Background: a hand-tuned air capacitor for 1.8 kV peak has 25 fixed plates between 26 moving ones. This is the fixed plate; 150,000 are needed a year.

Positions are from the shaft's axis, with y up:
- Moving plates: half discs of 15.5 mm radius, 0.46 mm thick, on a 7.9 mm shaft. They turn from full overlap above the axis to none below it. Middles of neighbouring fixed and moving plates are 1.22 mm apart.
- Two support rods at (±14, 14), 3.2 mm in diameter, with a groove for each plate, 0.5 mm wide and 2.4 mm across its floor. The rods come in from the sides, and the joint is soldered.
- All 25 together: at least 170 pF at full overlap, and as little as possible at none.
- At least 1 mm of air to the shaft.
- Stay within 17.5 mm of the axis sideways and upward.
- Indoors.

At this number the plate is a stamping, so every feature has to blank cleanly. I use 0.46 mm C260 brass, tinned for soldering, which fits the groove and leaves 1.22 − 0.46 = 0.76 mm of air. At 3 kV/mm that holds 2.3 kV.

The body is half a disc of 16 mm radius, 0.5 mm more than the moving plate, so a little radial play does not change the overlap. Its lower edge stops 1 mm above the axis, to cut the capacitance left at the open end. A notch of 5.2 mm radius keeps 1.2 mm from the shaft. The overlap that remains is about 314 mm², and 50 gaps give 183 pF.

Two ears point outward at 45° to the rods. Each ends in a fork, 2.55 mm wide, open outward so that the rod slides in from the side. The prongs are 0.9 mm wide, two thicknesses, which a punch can manage. Corners are rounded, against burrs and flashover.

The part in CadQuery (millimetres):

```python
"""Stator plate."""

from math import hypot
import cadquery as cq

ROD_AT = 14
ROD_D = 3.2
TENON_D = 2.4
PLATE_T = 0.46
PLATE_PLAY = 0.15
STATOR_R = 16
EAR_W = 4.4
EAR_OUT = 0.8
NOTCH_R = 5.2
STATOR_FOOT = 1

rod_r = hypot(ROD_AT, ROD_AT)
ear_end = rod_r + EAR_OUT

ears = (
    cq.Workplane("XY")
    .polarArray(ear_end - STATOR_R / 2, 45, 90, 2)
    .rect(STATOR_R, EAR_W)
    .extrude(PLATE_T)
)
foot = (
    cq.Workplane("XY")
    .center(0, STATOR_FOOT - STATOR_R)
    .rect(4 * STATOR_R, 2 * STATOR_R)
    .extrude(PLATE_T)
)
notch = cq.Workplane("XY").circle(NOTCH_R).extrude(PLATE_T)
slots = (
    cq.Workplane("XY")
    .polarArray(rod_r + ROD_D, 45, 90, 2)
    .slot2D(2 * ROD_D + TENON_D + PLATE_PLAY, TENON_D + PLATE_PLAY)
    .extrude(PLATE_T)
)

plate = cq.Workplane("XY").circle(STATOR_R).extrude(PLATE_T).union(ears)
plate = (
    plate.edges("|Z")
    .filter(
        lambda e: e.Center().y > STATOR_FOOT
        and abs(hypot(e.Center().x, e.Center().y) - STATOR_R) < 0.01
    )
    .fillet(3)
)
plate = plate.cut(foot).cut(notch)
plate = plate.edges("|Z and <Y").fillet(1)
plate = plate.cut(slots)
plate = (
    plate.edges("|Z")
    .filter(lambda e: hypot(e.Center().x, e.Center().y) > ear_end)
    .fillet(0.3)
)

result = plate
```
